One pivot near a robot's wrist has a bearing cap with an opening for fresh grease. A cover is needed that a mechanic can take off alone, without disturbing the cap.

- Datum: the cap's flat outer face and its centre.
- Opening: 38 mm.
- Six M4 threads, right through the cap's 10 mm wall, lie on a 50 mm circle, the first at 30°.
- The cap's own screws sit in recesses that begin at 76 mm diameter, and must stay reachable.
- No load but grease pushed outward by the bearing, and an occasional knock.
- Dusty hall; the face is vertical.
- The cover is handled with bare fingers.
- 600 a year.

With no real load, this is a flat disc, laser-cut from 2 mm S235. Its diameter is 62 mm. That puts the 50 mm screw circle exactly midway between the opening and the rim: each 4.5 mm hole has 3.75 mm of metal on both sides. It also stays 7 mm clear of the recesses for the cap's own screws.

Six screws stand 25 mm apart, so the thin sheet lies flat between them and holds the grease without a gasket. With 2 mm of sheet, a 10 mm screw has 8 mm in the thread.

The disc is tumbled, because a laser-cut edge is sharp in the fingers, and painted against rust.

The part in CadQuery (millimetres):

```python
"""Cap lid."""

import cadquery as cq

CLEAR = {3: 3.4, 4: 4.5, 5: 5.5, 6: 6.6, 8: 9, 10: 11, 12: 13.5, 16: 17.5, 20: 22}

# A ring of screws: its diameter, their number and their thread.
LID, LID_SCREWS = (62, 2), (50, 6, 4)  # on the bearing cap; it comes off for greasing

d, count, m = LID_SCREWS

result = (
    cq.Workplane("XY")
    .circle(LID[0] / 2)
    .polarArray(d / 2, 30, 360, count)
    .circle(CLEAR[m] / 2)
    .extrude(LID[1])
)
```
